Each leg of our wooden floor tripod ends in a small foot, and this is the piece that touches the floor. The leg's end face is the datum. A brass plate 1.9 mm thick covers it, with a 6 mm hole on the leg's axis; behind the hole, the wood is drilled 6 mm wide and 8 mm deep.

The leg stands at any angle from upright to 22 degrees, and the foot should meet a parquet floor equally well at all of them, without a sharp edge. Somebody leaning on the product puts 150 N along the leg. On a smooth floor that comes with about 60 N across it. The foot must not work loose. It is seen, next to the polished plate. Quantity: 1,500 a year.

A ball gives the same contact at every leg angle, so the foot is a 13 mm sphere centred 9 mm below the leg's end. It is turned in one piece from free-cutting brass C360 bar.

An 8 mm neck forms a shoulder against the underside of the plate and takes the 150 N there. The ball itself stays 0.6 mm clear of the plate. Above the shoulder, a 5.9 mm pin passes through the plate and 6 mm into the wood, where the 8 mm deep hole leaves room at its end. A 0.5 mm chamfer helps it in.

The side force acts at the ball's centre, 7.1 mm below the shoulder: 60 N × 7.1 mm on a 5.9 mm pin gives about 21 MPa, low for this brass. Soft solder between foot and plate keeps it from working loose, and is done before polishing and before the wood is fitted.

The model, in CadQuery:

```python
"""Ball foot."""

import cadquery as cq

EDGE = 0.5
SHEET = 1.9
BALL_D, BALL_DROP, BALL_NECK_D = 13, 9, 8
BALL_PIN_D, BALL_PIN = 6, 6


def rod(d, z0, z1):
    return cq.Workplane("XY", origin=(0, 0, z0)).circle(d / 2).extrude(z1 - z0)


ball = cq.Workplane("XY", origin=(0, 0, -BALL_DROP)).sphere(BALL_D / 2)
neck = rod(BALL_NECK_D, -BALL_DROP, -SHEET)
pin = rod(BALL_PIN_D - 0.1, -SHEET, BALL_PIN).faces(">Z").edges().chamfer(EDGE)

result = ball.union(neck).union(pin)
```
